One narrow V-belt of SPA section drives the vibrating shaft of a trench roller. The driver is a 140 mm pulley at 3,600 rpm, 458 mm away, and the shaft must reach 4,200 rpm. Along the shaft, from the belt's mid-plane, the 30 mm seat starts at a shoulder 16 mm behind and ends 13 mm in front, where an M10 bolt and a 38 mm washer clamp the pulley; an 8 x 7 x 25 key takes the torque, 11 N m and 17 at peak. Bolt heads on a 160 circle stand up to 14.6 mm behind the mid-plane. It works in a guard, in damp and dust. Quantity: 200 yearly.

The speed fixes the datum diameter: 140 × 3,600/4,200 = 120 mm. With the standard SPA groove the rim is 125.6 across and 20 wide, so it clears the bolt heads behind it by 4.6 mm.

I turn it from C45 bar, in one piece with its hub, and broach the keyway. At 17 N m the key pushes with 1.1 kN on some 17 × 3 mm of flank, about 22 MPa. Zinc keeps the damp off.

The 50 mm hub runs from 16 behind the belt's plane, where it meets the shoulder, to 14 in front. That is 1 mm past the shaft's end, so the washer clamps the pulley and not the shaft.

CAD program (CadQuery, mm):

```python
"""Exciter pulley."""

from math import radians, tan
import cadquery as cq

KEYS = {20: (6, 6, 3.5), 24: (8, 7, 4), 25: (8, 7, 4), 30: (8, 7, 4), 35: (6, 6, 4.5)}  # DIN 6885: width, height, depth in the shaft; the 35 is a taper, taken at its large end
EXCITER_END_D = 30
EXCITER_SHOULDER = 302
SPA_WIDTH, SPA_ANGLE, SPA_LAND, SPA_DEPTH, RIM_W = 11, 38, 2.8, 11, 20  # SPA groove, ISO 4183
EXCITER_PULLEY = 120
PULLEY_HUB = 50
EXCITER_BELT_Y = 318
SHAFT_END = 332


def keyway(shaft, length):
    """Cutter for a hub's keyway, toward +x."""
    width, height, depth = KEYS[shaft]
    top = shaft / 2 + height - depth + 0.3
    return cq.Workplane("XY").box(top, width, length, centered=(False, True, True))


def vee(datum, z=0):
    """Corners of a pulley's rim with its SPA groove, for a half section that runs toward +z."""
    slope, top, root = tan(radians(SPA_ANGLE / 2)), datum / 2 + SPA_LAND, datum / 2 - SPA_DEPTH
    wide, narrow = SPA_WIDTH / 2 + SPA_LAND * slope, SPA_WIDTH / 2 - SPA_DEPTH * slope
    return [(top, z - RIM_W / 2), (top, z - wide), (root, z - narrow), (root, z + narrow), (top, z + wide), (top, z + RIM_W / 2)]


back, face = EXCITER_SHOULDER - EXCITER_BELT_Y, SHAFT_END - EXCITER_BELT_Y
bore_r, hub_r = EXCITER_END_D / 2, PULLEY_HUB / 2
smallest, largest = cq.selectors.RadiusNthSelector(0), cq.selectors.RadiusNthSelector(-1)

pulley = (
    cq.Workplane("XZ")
    .polyline([(bore_r, back), (hub_r, back), (hub_r, -RIM_W / 2), *vee(EXCITER_PULLEY),
               (hub_r, RIM_W / 2), (hub_r, face), (bore_r, face)])
    .close()
    .revolve(360, (0, 0), (0, 1))
)
pulley = pulley.faces("<Z or >Z").edges(smallest).chamfer(0.5)
pulley = pulley.faces("<Z or >Z").edges(largest).chamfer(1)
pulley = pulley.edges("%CIRCLE").edges(largest).edges("<Z or >Z").chamfer(0.5)

result = pulley.cut(keyway(EXCITER_END_D, 2 * RIM_W))
```
